The last hollow shell of a painting robot's wrist joins two turning joints whose axes cross at 35°, and passes a drive and hoses through its middle. From the crossing, the tool's crossed-roller bearing (86 mm outside, 8 mm wide) lies 54 to 62 mm along the straight axis, held by a cap with a 101 mm pilot and six M3 on 95 mm. The other way, along the slanted axis, a bearing of 116 × 8 mm lies at 20 to 28 mm, held, over a 0.5 mm shim, by a toothed ring with a 121 mm pilot, eight M3 on 129 mm and a 3 mm dowel; a seal sits on 138 mm, and parts of 106 mm turn inside that end. The tool flange, 80 mm out, takes 200 N, the toothed ring up to 140 N·m; 300 a year, in paint mist.

The two ends' axes cross at 35°, so a solid block would be mostly cut away. I cast the shell in A356 over one core, with stock at the ends, and turn each end about its own axis.

The load is small: 200 N × 80 mm is 16 N·m at the crossing. The bearings set the shape. The outside runs as a skew cone from 104 mm at the tool's end to 168 mm at the slanted mouth. Inside, an 80 mm passage meets a 110 mm one, which clears the 106 mm parts by 2 mm all round.

The straight seat is 7.8 mm deep for an 8 mm ring, so the cap presses on the bearing before it touches the shell. The slanted end is stepped: a 121 mm rim centres the toothed ring, a lower face takes its screws, and the 138 mm step carries the seal. At 140 N·m each of the eight screws has 270 N to hold.

A grease port opens in the side, in a recess that keeps the nipple flush.

The model, in CadQuery:

```python
"""Nose. The origin is the crossing of the axes; z runs along the straight axis, away from the tool."""

import math
import cadquery as cq

OBLIQUE = 35
FIT = 0.04
THREAD_PITCH = {3: 0.5, 4: 0.7, 5: 0.8, 6: 1, 8: 1.25, 10: 1.5, 12: 1.75, 16: 2, 20: 1.5, 24: 3, 32: 1.5}
TAP_DRILL = {3: 2.5, 4: 3.3, 5: 4.2, 6: 5, 8: 6.8, 10: 8.5, 12: 10.2, 16: 14, 20: 18.5, 24: 21, 32: 30.5}


def polar(r, angle):
    return r * math.cos(math.radians(angle)), r * math.sin(math.radians(angle))


def circle_of(count, r, start=0):
    return [polar(r, start + 360 * k / count) for k in range(count)]


SHELL_R = 84
BRIM_Z = 10
SEAM_Z = 20
MOUTH_Z = 28
MOUTH_R = 69
NOSE_END_Z = -62
NOSE_R = 52
NOSE_RECESS_D = 22
MOUTH_STEP_Z = 24.5
MOUTH_RIM_R = 60.5
NOSE_RIM_R = 50.5
CLAMP_GAP = 0.2  # the cap bears on the tool bearing's ring, and stays this far off the shell
MOUTH_SCREWS = circle_of(8, 64.5, 22.5)
NOSE_SCREWS = circle_of(6, 47.5, 30)
MOUTH_DOWEL = [(64.5, 0)]


def tilted(z):
    """The plane square to the oblique axis, z along it from the origin."""
    c, s = polar(1, OBLIQUE)
    return cq.Plane(origin=(z * s, 0, z * c), xDir=(c, 0, -s), normal=(s, 0, c))


def turned(profile, plane=cq.Plane.XY(), points=((0, 0),)):
    """A turned profile (r, z), set at each point of the plane."""
    body = cq.Workplane("XZ").polyline(profile).close().revolve(360, (0, 0), (0, 1)).val()
    return cq.Workplane(plane).pushPoints(list(points)).eachpoint(lambda loc: body.moved(loc), True)


def seat(d, depth, lead=0.5):
    """A bored seat with its lead-in."""
    return [(0, -depth), (d / 2, -depth), (d / 2, -lead), (d / 2 + lead, 0), (0, 0)]


def tapped(m, depth):
    """A blind thread, drilled three pitches deeper."""
    r, end = TAP_DRILL[m] / 2, -depth - 3 * THREAD_PITCH[m]
    return [(0, end - 0.6 * r), (r, end), (r, -depth), (m / 2, -depth), (m / 2, 0), (0, 0)]


NOSE_PORT = cq.Plane(origin=(0, -64, -20), xDir=(1, 0, 0), normal=(0, -1, 0))
NOSE_END = NOSE_END_Z + CLAMP_GAP
NOSE_FACE = cq.Plane(origin=(0, 0, NOSE_END), xDir=(1, 0, 0), normal=(0, 0, -1))
MOUTH_STEPS = [
    (MOUTH_RIM_R - 0.5, MOUTH_Z),
    (MOUTH_RIM_R - FIT / 2, MOUTH_Z - 0.5),
    (MOUTH_RIM_R - FIT / 2, MOUTH_STEP_Z),
    (MOUTH_R - 0.5, MOUTH_STEP_Z),
    (MOUTH_R, MOUTH_STEP_Z - 0.5),
    (MOUTH_R, SEAM_Z),
    (SHELL_R + 1, SEAM_Z),
    (SHELL_R + 1, MOUTH_Z),
]
NOSE_STEPS = [
    (NOSE_RIM_R - 0.5, NOSE_END),
    (NOSE_RIM_R - FIT / 2, NOSE_END + 0.5),
    (NOSE_RIM_R - FIT / 2, NOSE_END + 3),
    (NOSE_R + 3, NOSE_END + 3),
    (NOSE_R + 3, NOSE_END),
]

# The slanted end
brim = turned(
    [
        (0, BRIM_Z),
        (SHELL_R - 2, BRIM_Z),
        (SHELL_R, BRIM_Z + 3),
        (SHELL_R, SEAM_Z),
        (MOUTH_R, SEAM_Z),
        (MOUTH_R, MOUTH_Z),
        (0, MOUTH_Z),
    ],
    tilted(0),
)

# The passage that leads to it
passage = (
    cq.Workplane("XY", origin=(0, 0, NOSE_END_Z - 5))
    .circle(40)
    .extrude(60 - (NOSE_END_Z - 5))
    .cut(cq.Workplane(tilted(-1)).circle(120).extrude(120))
    .union(cq.Workplane(tilted(-1)).circle(110 / 2).extrude(MOUTH_Z + 6))
)

nose = (
    cq.Workplane("XY", origin=(0, 0, NOSE_END_Z + 2))
    .circle(NOSE_R)
    .copyWorkplane(cq.Workplane(tilted(BRIM_Z)))
    .circle(SHELL_R - 2)
    .loft(ruled=True)
    .union(cq.Workplane("XY", origin=(0, 0, NOSE_END)).circle(NOSE_R).extrude(NOSE_END_Z + 2 - NOSE_END))
    .union(brim)
    .cut(passage)
)

nose = (
    nose.cut(turned(NOSE_STEPS))
    .cut(turned(seat(86, 8 - CLAMP_GAP), NOSE_FACE))  # crossed-roller bearing 70 x 86 x 8
    .cut(turned(tapped(3, 8), NOSE_FACE, NOSE_SCREWS))
)

# Grease port
nose = nose.cut(
    turned(
        [(0, -7), (3, -7), (3, 0), (NOSE_RECESS_D / 2, 0), (NOSE_RECESS_D / 2, 12), (0, 12)],  # M6
        NOSE_PORT,
    )
).cut(cq.Workplane(NOSE_PORT).circle(TAP_DRILL[6] / 2).extrude(-26))

# Mouth seats
nose = (
    nose.cut(turned(seat(116, 8), tilted(MOUTH_Z)))  # crossed-roller bearing 100 x 116 x 8
    .cut(turned(MOUTH_STEPS, tilted(0)))
    .cut(turned(tapped(3, 8), tilted(MOUTH_STEP_Z), MOUTH_SCREWS))
    .cut(cq.Workplane(tilted(MOUTH_STEP_Z)).pushPoints(MOUTH_DOWEL).circle(3 / 2).extrude(-5))
)

# Zero notch
nose = nose.cut(
    cq.Workplane(tilted(BRIM_Z + 2))
    .center(-SHELL_R - 9, 0)
    .slot2D(20, 5)
    .extrude(SEAM_Z - BRIM_Z - 2)
)

result = nose
```
